One shaft links the hand knob above a transformer's cover to the switch rotor in the oil below. Heights are from the cover's top face.

- Bearing: a moulded plastic neck, bore 16, from −18 up to its top at 16. The shaft turns ±30° in it and must keep oil in, between −13 and 25 kPa.
- Rotor: moulded, bore 16 with its floor at −42; its shoulder lies 0.2 under the housing at −20. One of its three contact sockets must line up with the knob's latch blade.
- Knob: rests at 19 and lifts 6. Its eye is 13 across with flats 10 apart, parallel to the blade, and 13 deep. Its return spring pushes up on a 25 washer at 45, held by an M6 × 12 screw.

Hand torque is about 2 N·m. The top sees damp air. 500 a year.

Rust would cut the seals, so the shaft is 304 stainless, turned to 15.9 for the 16 bore.

Two grooves with a 12 floor, at −8 and 4, take O-rings of 2.5 cord. In the 16 bore each is squeezed to 2.0, or by a fifth. In the flatted head, 2 N·m makes only about 2 × 2,000 / (π × 6.4 × 4.9²) = 8 MPa, so sealing sets the size, not strength.

A circlip groove at 16 hangs the shaft on the neck's top, and the rotor's shoulder stops it rising. A 4 mm cross hole at −32 pins the rotor. It is drilled square to the knob's flats, which sets socket and blade in one line, but not on the same side: the knob also fits half a turn round, with its blade opposite the socket. A punch mark in the shaft's top end, 1 across, 4.6 from the axis and midway between the flats, shows the right way: the rotor is pinned with one socket pointing the same way from the axis as the mark, not with two astride it, and the knob goes on with its blade toward the mark.

The head is milled to 9.88 across its flats and runs from 19 to 45, so the knob's eye stays on it through the whole lift. The end is tapped M6.

CAD program (CadQuery, mm):

```python
"""Tap spindle."""

import cadquery as cq

TAP_NECK_TOP = 16
SPINDLE_D = 16
SPINDLE_TOP = 45
ROTOR_PIN_Z = -32
ORINGS_Z = (-8, 4)
HANDLE_Z = 19
SPINDLE_FOOT, SPINDLE_FLATS, SPINDLE_HEAD, HEAD_PLAY, ORING_GROOVE, CIRCLIP_GROOVE_W = -42, 10, 13, 0.06, (12, 3.4), 1.1
MOUTH = 0.3  # chamfer outside a tapped hole's thread
EXTERNAL_CIRCLIP_GROOVE = 15.2  # groove diameter
SPRING_PIN_D = 4  # nominal diameter: that of the drilled hole
MARK_D, MARK_X = 1, 4.6  # punch mark in the top end: one socket and the knob's blade point to its side

THREAD_D, THREAD_PITCH, THREAD_END = 6, 1, SPINDLE_TOP - 13
THREAD_CORE = THREAD_D - THREAD_PITCH  # the tap drill
DRILL_FLOOR = THREAD_END - 4 * THREAD_PITCH


def ring(bore, outside, high, z):
    return cq.Workplane("XY", origin=(0, 0, z)).circle(outside / 2).circle(bore / 2).extrude(high)


def handle_eye(play=0):
    """With play taken off it, the spindle's head."""
    flats = cq.Workplane("XY", origin=(0, 0, HANDLE_Z)).rect(SPINDLE_D, SPINDLE_FLATS - 2 * play).extrude(SPINDLE_TOP)
    return (
        cq.Workplane("XY", origin=(0, 0, HANDLE_Z))
        .circle(SPINDLE_HEAD / 2 - play)
        .extrude(SPINDLE_TOP)
        .intersect(flats)
        .edges("|Z and (>Y or <Y)")
        .fillet(1.8)
    )


def tap_spindle_blank():
    r, head = SPINDLE_D / 2 - 0.05, SPINDLE_HEAD / 2 - HEAD_PLAY
    spindle = (
        cq.Workplane("XZ")
        .polyline([
            (0, SPINDLE_FOOT), (r - 1, SPINDLE_FOOT), (r, SPINDLE_FOOT + 1),
            (r, HANDLE_Z - 0.8), (r - 0.4, HANDLE_Z), (head, HANDLE_Z),
            (head, SPINDLE_TOP - 0.5), (head - 0.5, SPINDLE_TOP),
            (THREAD_D / 2 + MOUTH, SPINDLE_TOP), (THREAD_D / 2, SPINDLE_TOP - MOUTH), (THREAD_D / 2, THREAD_END),
            (THREAD_CORE / 2, THREAD_END), (THREAD_CORE / 2, DRILL_FLOOR), (0, DRILL_FLOOR - 0.3 * THREAD_CORE),
        ])
        .close()
        .revolve(360, (0, 0), (0, 1))
    )
    for z in ORINGS_Z:
        spindle = spindle.cut(ring(ORING_GROOVE[0], 2 * SPINDLE_D, ORING_GROOVE[1], z - ORING_GROOVE[1] / 2))
    return spindle.cut(ring(EXTERNAL_CIRCLIP_GROOVE, 2 * SPINDLE_D, CIRCLIP_GROOVE_W, TAP_NECK_TOP))  # DIN 471 groove


around_head = (
    cq.Workplane("XY", origin=(0, 0, HANDLE_Z))
    .circle(SPINDLE_D)
    .extrude(SPINDLE_TOP)
    .cut(handle_eye(HEAD_PLAY))
)
pin_hole = (
    cq.Workplane("XZ", origin=(0, 0, ROTOR_PIN_Z))
    .circle(SPRING_PIN_D / 2)
    .extrude(SPINDLE_D, both=True)
)

punch_mark = (
    cq.Workplane("XZ", origin=(MARK_X, 0, SPINDLE_TOP))
    .polyline([(0, 0), (MARK_D / 2, 0), (0, -MARK_D / 2)])
    .close()
    .revolve(360, (0, 0), (0, 1))
)

result = tap_spindle_blank().cut(around_head).cut(pin_hole).cut(punch_mark)
```
